Design the sheet for one tooth of a twelve-tooth motor stator. Twelve identical stacks, each 42 mm high, are wound singly and then closed to a ring.

All radii are from the motor's axis. The ring is shrunk into an aluminium tube of 56 mm bore and must still be tight at 100 °C. Inside it turns a rotor of 15.1 mm radius with ten poles, at up to 6000 rpm. Each tooth carries 62 turns of wire, 0.6 mm over the enamel, wound between radius 16.8 and 25. An insulator at each end of the stack has a locating peg, 1.9 mm wide, from radius 26.55 to 27.4 on the tooth's centre line.

The stack must hold together from the press to the winder, and neighbouring teeth must line up by themselves. The year's need is 144 million sheets.

Ten poles at 6000 rpm make 500 Hz in the steel, so I use thin sheet: M270-35A, 0.35 mm, 120 to a stack. A progressive die blanks it and locks the stack. One half-sheared tab, 3 x 1.8 mm and 0.2 mm high, enters the next sheet. At the end to which the tabs point, the last sheet can't have one: it would lock into the neighbouring stack in the die, and stand 0.2 mm proud of its own. So for one sheet in 120 a further punch cuts a 3 x 1.8 mm hole right through in place of the tab. The hole takes the tab of the sheet before, which ends 0.15 mm below the surface. The program builds this sheet as `end_sheet`, and the one for the other 119 as `result`.

The tooth is 4.4 mm wide, the yoke 2.2 mm deep at the joints, since it carries half the tooth's flux each way. Shoes at the tip leave 2 mm between teeth; that would hamper winding through a closed ring, but each tooth is wound in the open.

The bore is 31 mm, for a 0.4 mm air gap. Outside, 56.09 mm gives 0.09 mm of grip in the tube. Heating to 100 °C takes about 0.05 of it.

A round tongue of 0.5 mm radius on one flank and its groove on the other line up the ring. A 2 mm notch in the back takes the insulators' pegs.

The part in CadQuery (millimetres):

```python
"""Stator lamination."""

import math
import cadquery as cq

BORE = 56
TEETH = 12
SHEET = 0.35
STATOR_D = BORE + 0.09  # shrink fit, still tight with the frame at 100 C
STATOR_BORE = 31
TOOTH_W = 4.4
SLOT_OPENING = 2
SHOE_TIP = 15.8
SHOE_ROOT = 16.4
YOKE = 25
TONGUE_AT = 26.9
TONGUE_R = 0.5
BACK_NOTCH = (26.5, 2)  # floor, width
PUNCH_R = 0.2
INTERLOCK_H = 0.2  # half-shears lock each sheet to the next
TOOTH_INTERLOCK = (3, 1.8)  # length, width
TOOTH_INTERLOCK_AT = 21


def polar(r, angle):
    return r * math.cos(math.radians(angle)), r * math.sin(math.radians(angle))


def interlocked(sheet, locks):
    """A sheet whose `locks` are sheared part of the way through: proud above, sunk below."""
    proud = cq.Workplane("XY").placeSketch(locks).extrude(SHEET + INTERLOCK_H)
    sunk = cq.Workplane("XY").placeSketch(locks).extrude(INTERLOCK_H)
    return sheet.union(proud).cut(sunk)


def stator_segment():
    """T-shaped, its tooth along x. Tongue and groove key it to its neighbours; the notch in its back locates the bobbin ends."""
    half = 180 / TEETH
    tip = STATOR_BORE / 2 * math.sin(math.radians(half)) - SLOT_OPENING / 2
    tip_x = math.sqrt((STATOR_BORE / 2) ** 2 - tip**2)
    yoke_y = YOKE * math.tan(math.radians(half))
    notch = (
        cq.Workplane("XY")
        .box(STATOR_D, BACK_NOTCH[1], SHEET, centered=(False, True, False))
        .translate((BACK_NOTCH[0], 0, 0))
    )
    tongue = cq.Workplane("XY").pushPoints([polar(TONGUE_AT, half)]).circle(TONGUE_R).extrude(SHEET)
    groove = cq.Workplane("XY").pushPoints([polar(TONGUE_AT, -half)]).circle(TONGUE_R).extrude(SHEET)
    return (
        cq.Workplane("XY")
        .moveTo(tip_x, -tip)
        .threePointArc((STATOR_BORE / 2, 0), (tip_x, tip))
        .lineTo(SHOE_TIP, tip)
        .lineTo(SHOE_ROOT, TOOTH_W / 2)
        .lineTo(YOKE, TOOTH_W / 2)
        .lineTo(YOKE, yoke_y)
        .lineTo(*polar(STATOR_D / 2, half))
        .threePointArc((STATOR_D / 2, 0), polar(STATOR_D / 2, -half))
        .lineTo(YOKE, -yoke_y)
        .lineTo(YOKE, -TOOTH_W / 2)
        .lineTo(SHOE_ROOT, -TOOTH_W / 2)
        .lineTo(SHOE_TIP, -tip)
        .close()
        .extrude(SHEET)
        .cut(notch)
        .edges("|Z")
        .fillet(PUNCH_R)
        .union(tongue)
        .cut(groove)
    )


tab = cq.Sketch().push([(TOOTH_INTERLOCK_AT, 0)]).rect(*TOOTH_INTERLOCK)

result = interlocked(stator_segment(), tab)
```
